Batteries and two circuit boards ride on this shelf in a slide-out rack inside a sealed round hull. Sizes are x from the hull's middle, y from its centreline, in mm.
- It lies on two bars, tops 36 above the hull's axis, M4 threads at x -255, -4, 247, y ±75. All must pass a 194 bore.
- Length available: x -300 to 306.
- Two packs, 150 x 55, 830 g each, at x -118 and 48, held by 12 wide straps. Their surround bolts down with M4 at x -198 and 128, y ±34.
- Boards on M3 spacers with 6 long studs: x -278.5 and -215.5, y ±40.5; x 180.5 and 295.5, y ±50.5.
- Loose cross frames, 5 thick, reach the shelf's top at x -116 and 108, outside y ±65.
- Leads pass down near (160, 0), (-238, ±58) and (268, ±62).
- Air should reach packs and boards from below. One a year.

Bare boards and batteries call for an insulating shelf, so it is white acetal sheet, laser cut, 591 x 170 mm. It is 6 mm thick to give the spacers' studs full thread.

The bore sets the width. With its top 42 mm above the axis, an 85 mm half-width reaches 94.8 mm radius, inside the 97 mm available.

Notches 5.6 mm wide at the edges take the cross frames and hold them in place along the bars. Each pack has two 16 x 5 mm strap slots close to its sides. Cable openings sit where the leads go down: one of 20 x 90 mm behind the packs, and a pair beside each board. Vents under packs and boards let air through.

The vents cost stiffness, so I check it. Counting only the 96 mm of uncut length under the packs, their 16 N over the 150 mm between bars bends the shelf about 0.24 mm, which doesn't matter.

The model, in build123d:

```python
"""Shelf. x and y are from the hull's middle and centreline; z = 0 is the shelf's underside, 36 mm above the hull's axis."""

import math
from functools import cache
from build123d import *

SIDES = (-1, 1)  # port and starboard, or bow and stern
PITCH = {2: 0.4, 3: 0.5, 4: 0.7, 5: 0.8, 6: 1, 10: 1.5, 12: 1.25, 16: 1.5}
CLEAR = {2: 2.2, 3: 3.2, 4: 4.5, 5: 5.5, 6: 6.6, 8: 9}
DRILL_POINT = 118
PLATE_R = 4
WINDOW_R = 5
TUBE_L = 644
FLANGE_LIP = 14
CAP_X = TUBE_L / 2 + FLANGE_LIP
SLIP = 0.6
RIB_T = 5
RIB_GAP = 130
RIB_X = (-116, 108)
BOW_RIB_T = 6
BAR_L = 636
BAR_SCREW_X = (-255, -4, 247)
UPPER_BAR = (75, 31)
RACK_X = -CAP_X + BOW_RIB_T + BAR_L / 2
RACK_END = RACK_X + BAR_L / 2
SHELF_X, SHELF_W, SHELF_T = (-286, RACK_END - 1), 170, 6
PACK, PACK_X, STRAP = (150, 55, 47), (-118, 48), (12, 1.2)
CRADLE_RIM = 12
CRADLE_PLAY = (3, 3)
CRADLE_X = (PACK_X[0] - PACK[0] / 2 - CRADLE_RIM, PACK_X[1] + PACK[0] / 2 + CRADLE_RIM)
CRADLE_W = PACK[1] + CRADLE_PLAY[1] + 2 * CRADLE_RIM
CRADLE_BOLTS = [(x, s * (CRADLE_W / 2 - 7)) for x in (CRADLE_X[0] + 7, CRADLE_X[1] - 7) for s in SIDES]
SHELF_SLOTS = [(160, 0, 20, 90), *[(x, s * y, length, width) for x, y, length, width in ((-238, 58, 76, 18), (268, 62, 36, 12)) for s in (1, -1)]]  # cable ways: x, y, length, width
PCB_EDGE = 4.5
CONTROLLER, CONTROLLER_X = (72, 90), -247
POWER_BOARD, POWER_X = (124, 110), 238
SHELF_VENTS = [*[(x, 0, 110, 34) for x in PACK_X], (CONTROLLER_X, 0, 44, 56), (POWER_X, 0, 90, 70)]  # air ways under the packs and boards
BOTTOM = (Align.CENTER, Align.CENTER, Align.MIN)
X, Y, Z = Vector(1, 0, 0), Vector(0, 1, 0), Vector(0, 0, 1)


def seat(origin, way, across=None):
    """A place whose z axis points along way."""
    return Plane(origin, x_dir=across or (Y if abs(Vector(way).X) > 0.9 else X), z_dir=way).location


def board_holes(size, x=0):
    return [(x + a * (size[0] / 2 - PCB_EDGE), b * (size[1] / 2 - PCB_EDGE)) for a in SIDES for b in SIDES]


def holes(d, points):
    """Round holes in the open sketch."""
    with Locations(*points):
        Circle(d / 2, mode=Mode.SUBTRACT)


def cut_out(x, y, radius):
    """A rounded opening in the open sketch, between two x and two y."""
    with Locations((sum(x) / 2, sum(y) / 2)):
        RectangleRounded(abs(x[1] - x[0]), abs(y[1] - y[0]), radius, mode=Mode.SUBTRACT)


def drill_depth(size, depth):
    """How deep the full core hole of a blind thread goes."""
    return depth + 3 * PITCH[size]


def drilled(table):
    """Clearance holes (mouth, way in, diameter, depth) in the open part."""
    for mouth, way, d, depth in table:
        with Locations(seat(mouth, way)):
            Cylinder(d / 2, depth, align=BOTTOM, mode=Mode.SUBTRACT)


def core_hole(mouth, way, d, floor):
    """A blind hole that ends in the drill's point, in the open part."""
    drilled([(mouth, way, d, floor)])
    with Locations(seat(Vector(mouth) + Vector(way) * floor, way)):
        Cone(d / 2, 0, d / 2 / math.tan(math.radians(DRILL_POINT / 2)), align=BOTTOM, mode=Mode.SUBTRACT)


def tapped(table):
    """Threads (mouth, way in, size, depth, blind) in the open part; a blind one ends in its core hole."""
    for mouth, way, size, depth, blind in table:
        drilled([(mouth, way, size, depth)])
        if blind:
            core_hole(mouth, way, size - PITCH[size], drill_depth(size, depth))


SHELF_SCREWS = [(x, s * UPPER_BAR[0]) for x in BAR_SCREW_X for s in SIDES]
SHELF_STANDOFFS = board_holes(CONTROLLER, CONTROLLER_X) + board_holes(POWER_BOARD, POWER_X)
SHELF_TAPS = [((x, y, SHELF_T), -Z, 3, SHELF_T, False) for x, y in SHELF_STANDOFFS]


@cache
def make_shelf():
    with BuildPart() as part:
        with BuildSketch():
            with Locations((sum(SHELF_X) / 2, 0)):
                RectangleRounded(SHELF_X[1] - SHELF_X[0], SHELF_W, PLATE_R)
            with Locations(*[(x, s * SHELF_W / 2) for x in RIB_X for s in SIDES]):
                Rectangle(RIB_T + SLIP, SHELF_W - RIB_GAP + 2 * SLIP, mode=Mode.SUBTRACT)
            for x, y, length, width in SHELF_SLOTS + SHELF_VENTS:
                cut_out((x - length / 2, x + length / 2), (y - width / 2, y + width / 2), WINDOW_R)
            with Locations(*[(x, s * (PACK[1] / 2 + RIB_T / 2)) for x in PACK_X for s in SIDES]):
                RectangleRounded(STRAP[0] + 4, RIB_T, 1, mode=Mode.SUBTRACT)
            holes(CLEAR[4], SHELF_SCREWS + CRADLE_BOLTS)
        extrude(amount=SHELF_T)
        tapped(SHELF_TAPS)
    return part.part


result = make_shelf()
```
